Two ball bearings on a 12 mm output shaft are clamped in one stack by a screw at the shaft's end. This piece passes the clamping force from one inner ring to the other.

Requirements, measured from the front face of the rear bearing:
- The front bearing's rear face lies at 5.7 mm.
- The inner rings' faces are 17.1 mm across at the rear and 18.4 mm at the front. Nothing may touch the seals outside them.
- The lugs of a fixed retaining ring reach in to 19.8 mm diameter around it.
- The shaft measures 12.005 mm here.
- Clamping force is up to 4 kN; the piece turns with the shaft at 120 rpm.
- The front bearing's outer ring has 0.3 mm of axial float.
- Yearly need: 400.

A plain ring does this job, turned and parted from free-cutting steel bar.

Its outside is 16.5 mm: smaller than the 17.1 mm face of the rear inner ring, so it stays off the seals, and 1.65 mm clear of the fixed lugs. The bore is 12.1 mm, so it slides over the shaft and leaves centring to the bearings.

With 0.3 mm chamfers the end faces run from 12.7 to 15.9 mm, or 72 mm². At 4 kN they carry 56 MPa, which the steel takes easily.

The length is 5.7 mm. Because the front outer ring can float by 0.3 mm, a few hundredths of error in length don't load the bearings against each other. The ends must be parallel, though, or the clamp would bend the shaft.

The model, in OpenSCAD:

```openscad
// Inner spacer.

$fn = 96;

B6001 = [12, 28, 8, 17.1, 17.6];
BEARING_GAP = 5.7;
OUT_D = B6001[0];
COLLAR_D = 16.5;
BORE_D = OUT_D + 0.1;
CHAMFER = 0.3;

module half_section() {
    inside = BORE_D / 2;
    outside = COLLAR_D / 2;
    polygon([
        [inside + CHAMFER, 0],
        [outside - CHAMFER, 0],
        [outside, CHAMFER],
        [outside, BEARING_GAP - CHAMFER],
        [outside - CHAMFER, BEARING_GAP],
        [inside + CHAMFER, BEARING_GAP],
        [inside, BEARING_GAP - CHAMFER],
        [inside, CHAMFER]
    ]);
}

rotate_extrude() half_section();
```
